On each shank of a walking exoskeleton hangs a battery box, and this part is its middle: the wall between a flat metal base and a lid, and the seat that keeps the pack from shifting. From the centre of the base's upper face, the lid's rim (100 × 285 mm outside) lies 61 mm up, both neighbours have 3.9 mm screw holes at ±43 and ±135.5 mm, and the pack, 76 × 215 × 72 mm and 1.9 kg, floats on foam from 18 to 90 mm up. When hip and knee both swing at 162° a second the pack pulls with about 40 N along the leg, in dust and the odd knock; two are needed a year.

Base and lid close the box, so the tray can be an open frame with a 2.5 mm wall. At two a year it is sintered from PA12, which needs no mould and lets ribs and bosses grow straight from the wall.

The pack is much smaller than the box. Short 2 mm ribs bridge the gap: four on each long side and two at each end. They leave 0.6 mm of play at each side of the pack and 1 mm at each end. The ribs run the full height, so they hold the pack over its lowest 43 mm. Two end ribs share the 40 N on about 170 mm², a pressure of 0.23 MPa.

A boss of 11.6 mm in each corner merges with the walls. It has a 2.7 mm pilot hole, 13 mm deep, from each end, so 3.5 mm tapping screws hold the base from below and the lid from above. The lid comes off while the base stays on.

CAD program (build123d, mm):

```python
"""Battery tray. Z points to the lid; the centre of the base's upper face lies at X = Y = 0, Z = 41.04."""

from build123d import *

SHEET = 3.04
WALL = 2.5
PILOT = 2.7  # hole for 3.5 tapping screws


def corners(x, y, middle=0):
    return [(i * x, middle + j * y) for i, j in ((-1, -1), (1, -1), (1, 1), (-1, 1))]


GAP = 38
BATTERY_BOX = (100, 285)
BATTERY_SEAM = 102
PACK = (76, 215, 72)
BATTERY_Z = GAP + SHEET
BATTERY_SCREWS = corners(43, 135.5)
UP = (Align.CENTER, Align.CENTER, Align.MIN)


def panel(size, radius, z=0, at=(0, 0)):
    with BuildSketch(Plane.XY.offset(z), mode=Mode.PRIVATE) as sketch:
        with Locations(at):
            RectangleRounded(size[0], size[1], radius)
    return sketch.sketch


def rounds(points, d, low, high, mode=Mode.ADD):
    with Locations(*[(x, y, low) for x, y in points]):
        Cylinder(d / 2, high - low, align=UP, mode=mode)


def holes(points, d, low, high):
    rounds(points, d, low, high, Mode.SUBTRACT)


with BuildPart() as tray:
    extrude(panel(BATTERY_BOX, 4, BATTERY_Z), BATTERY_SEAM - BATTERY_Z)
    chamfer(tray.edges().group_by(Axis.Z)[-1], 1)
    extrude(panel([v - 2 * WALL for v in BATTERY_BOX], 1.5, BATTERY_Z), BATTERY_SEAM - BATTERY_Z, mode=Mode.SUBTRACT)
    with BuildSketch(Plane.XY.offset(BATTERY_Z)):  # ribs that hold the pack
        with GridLocations(0, 70, 1, 4):
            Rectangle(BATTERY_BOX[0] - 4, 2)
        with GridLocations(40, 0, 2, 1):
            Rectangle(2, BATTERY_BOX[1] - 4)
        Rectangle(PACK[0] + 1.2, PACK[1] + 2, mode=Mode.SUBTRACT)
    extrude(amount=BATTERY_SEAM - BATTERY_Z)
    rounds(BATTERY_SCREWS, 11.6, BATTERY_Z, BATTERY_SEAM)
    holes(BATTERY_SCREWS, PILOT, BATTERY_Z, BATTERY_Z + 13)
    holes(BATTERY_SCREWS, PILOT, BATTERY_SEAM - 13, BATTERY_SEAM)

result = tray.part
```
